Five million vials a year each need a cap that a gloved thumb pushes on at any angle with at most 50 N, that twists off, and that seals toluene cocktail from -20 to 60 °C against 0.6 bar, a lift of 7.7 N. With the vial's rim as datum, the mouth narrows from 13.15 mm to a 12.75 mm bore at 0.7 mm down, with 0.5° of draft below; the neck is 14.15 mm across, and a step lies at 10.2 mm under a collar of 14.8 mm. Nine right-hand starts of 11.25 mm lead have 14.65 mm crests, 45° undersides and backs at 20° to the axis, are full from 9.7 to 6.9 mm down, and may leave the cap 0.9 mm high after a push, while the closed vial must still pass a 16.5 mm hole.

Because a pushed cap may stop 0.9 mm high, the seal can't rely on clamping. A hollow plug lip carries a 12.97 mm bead, 0.24 mm tight in the bore and 1.2 mm inside its straight part, so it stays squeezed. A 0.2 mm ring under the roof is the stop on the rim.

I mould the cap in PP, which is springy enough for the lip and for a skirt that bends as it snaps. Three lugs, each 20° long, sit on every third start and overlap the crests by 0.225 mm. They are low in the skirt, away from the stiff roof. Their 45° tops hold, yet let the cap strip off its core; their 20° undersides ride over the starts.

The lip is thicker at the bead than above it, so the core pin inside it must draw first to let it bend inwards. Outside, the cap is 16.4 mm at a plain band. Sixty flutes above it give grip and leave 0.6 mm of wall.

CAD program (FreeCAD, mm):

```python
"""Cap, open end down at z = 0. When it is seated, the vial's rim is at z = 10."""

import math
import FreeCAD as App
import Part
from FreeCAD import Vector

DRAFT = 0.5
BORE_R = 12.75 / 2
MOUTH_W = 0.2
NECK_R = BORE_R + 0.7
STARTS, PITCH = 9, 1.25
LEAD = STARTS * PITCH
LAND = 0.1
RAMP, FLANK = 20, 45  # degrees off the axis: the side that snaps over and jacks, and the side that holds yet strips
SINK = 0.02  # of each tooth's root into its wall
CAP_R, CAP_H, CAP_DRAFT, CAP_FILLET = 8.2, 11, 1.2, 0.6
BAND_H = 1.8
RIBS, FLUTE_R = 60, 0.3
ROOF, ROOT_FILLET = 0.8, 0.15
RING_R, RING_W, RING_H = (BORE_R + MOUTH_W + NECK_R) / 2, 0.45, 0.2  # the stop and second seal, on the middle of the rim
SKIRT_R, SKIRT_DRAFT, SKIRT_WALL = 7.5, 1.5, 0.6  # inside, and the wall left under the flutes
PLUG_R, PLUG_H, PLUG_WALL, PLUG_TIP = BORE_R - 0.025, 2.6, 0.5, 0.3
BEAD_R, BEAD_H, BEAD_ROUND = BORE_R + 0.11, 2.1, 1  # squeezed 0.24 on the diameter where it sits, this far under the roof
LUGS, LUG_ARC = 3, 20  # lengths of thread on every third start; the skirt bends between them
LUG_R, LUG_Z = NECK_R + 0.025, 1.65  # the top of the tip, at its middle
AXIS = Vector(0, 0, 1)


def lean(height, angle=DRAFT):
    return height * math.tan(math.radians(angle))


def polyline(*points):
    """A wire through (radius, height) points on the XZ plane."""
    return Part.makePolygon([Vector(r, 0, z) for r, z in points])


def revolved(wire):
    return Part.Face(wire).revolve(Vector(0, 0, 0), AXIS, 360)


def polar(shape, count):
    return [shape.rotated(Vector(0, 0, 0), AXIS, i * 360 / count) for i in range(count)]


def thread(root_r, tip_r, z, arc):
    """A length of one start, centred on +X, where its holding flank meets its tip at height z."""
    depth = tip_r - root_r  # negative in the cap, which turns the tooth over
    land = math.copysign(LAND, depth)
    rise = LEAD * arc / 360
    root = (root_r, -lean(depth, 90 - FLANK))
    profile = polyline(root, (tip_r, 0), (tip_r, land), (root_r, land + lean(depth, 90 - RAMP)), root)
    helix = Part.Wire(Part.makeHelix(LEAD, rise, tip_r).Edges)
    rib = helix.makePipeShell([profile], True, True)
    rib.Placement = App.Placement(Vector(0, 0, z - rise / 2), App.Rotation(AXIS, -arc / 2))
    return rib


ceiling = CAP_H - ROOF
band_r = CAP_R - lean(BAND_H)
flute_z = BAND_H + FLUTE_R
flute = Part.makeCylinder(FLUTE_R, CAP_H).fuse(Part.makeSphere(FLUTE_R))
flute.Placement = App.Placement(
    Vector(SKIRT_R - lean(flute_z, SKIRT_DRAFT) + SKIRT_WALL + FLUTE_R, 0, flute_z),
    App.Rotation(Vector(0, 1, 0), -SKIRT_DRAFT))
lugs = polar(thread(SKIRT_R + SINK, LUG_R, LUG_Z, LUG_ARC), LUGS)

# Shell, with grip ribs above a plain band
cap = revolved(polyline(
    (0, ceiling), (SKIRT_R - lean(ceiling, SKIRT_DRAFT), ceiling), (SKIRT_R, 0), (CAP_R, 0), (band_r, BAND_H),
    (band_r - lean(CAP_H - BAND_H, CAP_DRAFT), CAP_H), (0, CAP_H), (0, ceiling)))
cap = cap.makeFillet(CAP_FILLET, [e for e in cap.Edges if abs(e.CenterOfMass.z - CAP_H) < 0.01])
cap = cap.cut(polar(flute, RIBS))

# Plug lip: the bead near its free end seals in the bore before the ring meets the rim
bead_x, bead_z = BEAD_R - BEAD_ROUND, ceiling - BEAD_H
plug_z = ceiling - PLUG_H
bead_low = (bead_x + math.sqrt(BEAD_ROUND**2 - (bead_z - plug_z)**2), plug_z)
# The bead runs out where its circle crosses the drafted side of the plug
draft = math.radians(DRAFT)
angle = math.acos((PLUG_R - lean(BEAD_H) - bead_x) * math.cos(draft) / BEAD_ROUND) - draft
bead_top = (bead_x + BEAD_ROUND * math.cos(angle), bead_z + BEAD_ROUND * math.sin(angle))
sides = polyline(bead_top, (PLUG_R, ceiling), (PLUG_R - PLUG_WALL, ceiling), (PLUG_R - PLUG_TIP, plug_z), bead_low)
bead = Part.Arc(Vector(bead_low[0], 0, bead_low[1]), Vector(BEAD_R, 0, bead_z), Vector(bead_top[0], 0, bead_top[1]))
cap = cap.fuse(revolved(Part.Wire(sides.Edges + [bead.toShape()]))).removeSplitter()
cap = cap.makeFillet(ROOT_FILLET, [e for e in cap.Edges if abs(e.CenterOfMass.z - ceiling) < 0.01])

# Rim ring and lugs
ring_tip = RING_W / 2 - RING_H / math.tan(math.radians(60))
ring = revolved(polyline(
    (RING_R - RING_W / 2, ceiling), (RING_R - ring_tip, ceiling - RING_H), (RING_R + ring_tip, ceiling - RING_H),
    (RING_R + RING_W / 2, ceiling), (RING_R - RING_W / 2, ceiling)))
cap = cap.fuse([ring] + lugs).removeSplitter()

result = cap
Part.show(result)
```
